This housing holds the shaft on which a 250 kg glass pane is turned by hand in its own plane, and it stands out from the front face of a steel bracket plate, which is the datum. The 35 mm shaft runs in two bushes of 39 mm outside diameter, one from 0.5 to 30.5 mm and one from 51 to 75 mm with a 2 mm flange in front; the shaft's collar begins at 77 mm, and a 6 mm index disc sits round the housing from 68 to 74 mm. Pane and head load the front bush with about 16 kN and the rear one with 13 kN the other way, and bend the housing at the plate with 790 N m; it works outdoors, and 150 are built a year.

Bending at the plate governs the wall. A tube of 56 mm outside and 39 mm bore has a section modulus of 13,200 mm³, so 790 N m gives 60 MPa, before counting any help from a rib. The 8.5 mm wall also keeps the bush seats round under 16 kN and takes a full weld to plate and disc.

Collar and flange fix the length: 77 − 2 = 75 mm. That puts the front face 1 mm ahead of the index disc, so the bush's flange seats on the housing and not on a weld.

It is turned from S355 tube, which saves boring out solid bar and welds without preheating. Both bushes sit in one straight 39 mm bore. This is finished in a single pass after welding, so heat can't leave the two seats out of line. Chamfers of 0.5 mm lead the bushes in.

The part in build123d (millimetres):

```python
"""Hub."""

from build123d import *

UP = (Align.CENTER, Align.CENTER, Align.MIN)
LEAD = 0.5  # lead-in chamfer
HUB_PLATE_X = 122
HUB_PLATE_T = 10
HUB_D = 56
HUB_REAR = HUB_PLATE_X + HUB_PLATE_T
HUB_FRONT = 207
HEAD_BUSH = (35, 39, 26, 47)
outside = HUB_D
bore = HEAD_BUSH[1]
length = HUB_FRONT - HUB_REAR
lead = LEAD

with BuildPart() as sleeve:
    Cylinder(outside / 2, length, align=UP)
    Hole(bore / 2)
    if lead:
        chamfer(sleeve.edges().filter_by(GeomType.CIRCLE), lead)

result = sleeve.part
```
